At the back of a servo motor sit the position encoder and its circuit board. They need a closed, removable cover that also carries the signal receptacle. Datum: the motor's rear face and axis.

- Rear face: a round register 108.94 mm diameter and 4.5 high, with a 1.5 mm O-ring at its root, and four M4 threads on a 134 mm circle at 45°.
- Contents: 102 mm diameter for the first 5 mm, then 86 mm; the receptacle's wires loop out to 104 mm diameter and reach 45.1 mm back.
- Receptacle: on top, pointing up, centred 30 mm from the rear face. Flange 34.9 mm square, body 25.4 mm diameter behind it, four M3 screws on a 27 mm square, entering 4 mm.
- Coolant, IP67, knocks from tools; about 100 °C inside.
- Power leads run close by.
- 6,000 a year.

I choose an A380 die casting: it takes knocks at 100 °C, and metal screens the encoder from the power leads. The cup is 50.5 mm long and 116 across at its closed end, with a 3 mm end wall that stays more than 2 mm behind the wires. Sides have 1° of draft.

The mouth is turned to 109 mm to sit on the register, with a recess 1.15 mm deep that squeezes the O-ring's cord. Four ears on a 5 mm flange take the M4 screws outside the seal, so their holes need no sealing.

A round wall can't seat a square receptacle, so a boss 36 mm wide rises to a flat milled 60 mm above the axis. It has a 26.5 mm hole for the receptacle's body. Its M3 holes are blind, with 5 mm of thread, and end inside the metal, so no coolant can follow the screws in.

The part in CadQuery (millimetres):

```python
"""Encoder cover. Its z runs back along the motor's axis from the rear face, and its y points up."""

import math
import cadquery as cq

FLANGE = 176
HALF = FLANGE / 2
ENCODER_AT = 253
END_AT = 303.5
CAP_L = END_AT - ENCODER_AT
DRAFT = 1
CORE_DRAFT = 2
STOCK = 0.8  # on faces that are machined
GLAND_W = 2
GLAND_DEEP = 1.15
M4_HOLE = 4.5
CAP_D, CAP_WALL, CAP_EDGE_R = 116, 3, 3
REGISTER_D, REGISTER_H = 109, 4.5
CAP_FLANGE_D, CAP_FLANGE_T, CAP_CIRCLE, CAP_EAR = 122, 5, 134, 6
BOSS_W, BOSS_TOP, BOSS_Z, BOSS_HOLE = 36, 60, 30, 26.5
SIGNAL_SHELL = dict(flange=34.9, holes=27, hole=3.2, thick=3.2, thread=28.6, out=19, back=25.4, pins=10, pin=1.6)  # MIL-DTL-5015 shell 18, 1 1/8-18
BOSS_THREAD = 5
BOSS_DRILLED = 5.9


def slope(degrees):
    return math.tan(math.radians(degrees))


def polar(r, degrees):
    return r * math.cos(math.radians(degrees)), r * math.sin(math.radians(degrees))


def turned(point, degrees):
    x, y = point
    c, s = polar(1, degrees)
    return x * c - y * s, x * s + y * c


def square_of(a, b):
    return [(a / 2, b / 2), (-a / 2, b / 2), (-a / 2, -b / 2), (a / 2, -b / 2)]


def revolved(points):
    """Half a section through the axis, as (radius, z), turned about z."""
    return cq.Workplane("XZ").polyline(points).close().revolve(360, (0, 0, 0), (0, 1, 0))


def blind_hole(d, thread, drilled, core):
    """A tapped hole from z = 0 downward: thread at its major diameter, then the tap drill and its point."""
    point = drilled + core / 2 * slope(20)
    return revolved([(0, 0), (d / 2, 0), (d / 2, -thread), (core / 2, -thread), (core / 2, -drilled), (0, -point)])


def on_pad(z, y):
    """On top of the cover, at height y above the axis: local x runs along z, and the normal points up."""
    return cq.Workplane("ZX", origin=(0, y, z))


def flange_outline(plane, fillet_r):
    """The round flange with its four ears, each blended into the rim."""
    rim, ear_at = CAP_FLANGE_D / 2, CAP_CIRCLE / 2
    blend_y = CAP_EAR + fillet_r
    blend_x = math.sqrt((rim + fillet_r) ** 2 - blend_y**2)
    blend_angle = math.degrees(math.atan2(blend_y, blend_x))
    dx, dy = polar(fillet_r, (270 - blend_angle) / 2)
    on_rim = polar(rim, blend_angle)
    middle = (blend_x + dx, blend_y - dy)

    wire = plane.moveTo(*polar(rim, 45 - blend_angle))
    for angle in (45, 135, 225, 315):
        wire = (
            wire.threePointArc(turned((middle[0], -middle[1]), angle), turned((blend_x, -CAP_EAR), angle))
            .lineTo(*turned((ear_at, -CAP_EAR), angle))
            .threePointArc(turned((ear_at + CAP_EAR, 0), angle), turned((ear_at, CAP_EAR), angle))
            .lineTo(*turned((blend_x, CAP_EAR), angle))
            .threePointArc(turned(middle, angle), turned(on_rim, angle))
            .threePointArc(polar(rim, angle + 45), polar(rim, angle + 90 - blend_angle))
        )
    return wire.close()


def encoder_cover_casting():
    r, low = CAP_D / 2, -STOCK
    lean = CAP_L * slope(DRAFT)
    cap = revolved([(0, low), (r + lean, low), (r, CAP_L), (0, CAP_L)]).faces(">Z").edges().fillet(CAP_EDGE_R)

    base = cq.Workplane("XY", origin=(0, 0, low))
    flange = flange_outline(base, 3).extrude(CAP_FLANGE_T - low, taper=CORE_DRAFT)

    w, top = BOSS_W / 2 + lean, BOSS_TOP + lean + 0.4
    pad = (
        cq.Sketch()
        .polygon([(-w, r - 12), (w, r - 12), (w, top), (-w, top), (-w, r - 12)])
        .vertices(">Y")
        .fillet(2)
        .reset()
    )
    boss = cq.Workplane("XY", origin=(0, 0, low)).placeSketch(pad).extrude(CAP_L - low, taper=DRAFT)

    inside = REGISTER_D / 2 - 0.5
    cavity = (
        revolved([(0, low), (inside, low), (inside - lean, CAP_L - CAP_WALL), (0, CAP_L - CAP_WALL)])
        .faces(">Z")
        .edges()
        .fillet(2)
    )
    return cap.union(flange).union(boss).cut(cavity)


r, g = REGISTER_D / 2, GLAND_DEEP
part = encoder_cover_casting().cut(
    revolved([(0, -2), (HALF, -2), (HALF, 0), (r + GLAND_W, 0), (r + GLAND_W, g), (r + 0.3, g), (r, g + 0.3), (r, REGISTER_H + 1),
              (r - 1, REGISTER_H + 2), (0, REGISTER_H + 2)])
)
part = part.cut(on_pad(CAP_L / 2, BOSS_TOP).rect(CAP_L + 6, BOSS_W + 6).extrude(3))
part = part.cut(on_pad(BOSS_Z, BOSS_TOP).circle(BOSS_HOLE / 2).extrude(-15))

screw_hole = blind_hole(3, BOSS_THREAD, BOSS_DRILLED, 2.5).rotate((0, 0, 0), (1, 0, 0), -90)
for x, z in square_of(SIGNAL_SHELL["holes"], SIGNAL_SHELL["holes"]):
    part = part.cut(screw_hole.translate((x, BOSS_TOP, BOSS_Z + z)))

part = part.cut(
    cq.Workplane("XY", origin=(0, 0, -1)).polarArray(CAP_CIRCLE / 2, 45, 360, 4).circle(M4_HOLE / 2).extrude(CAP_L)
)

result = part
```
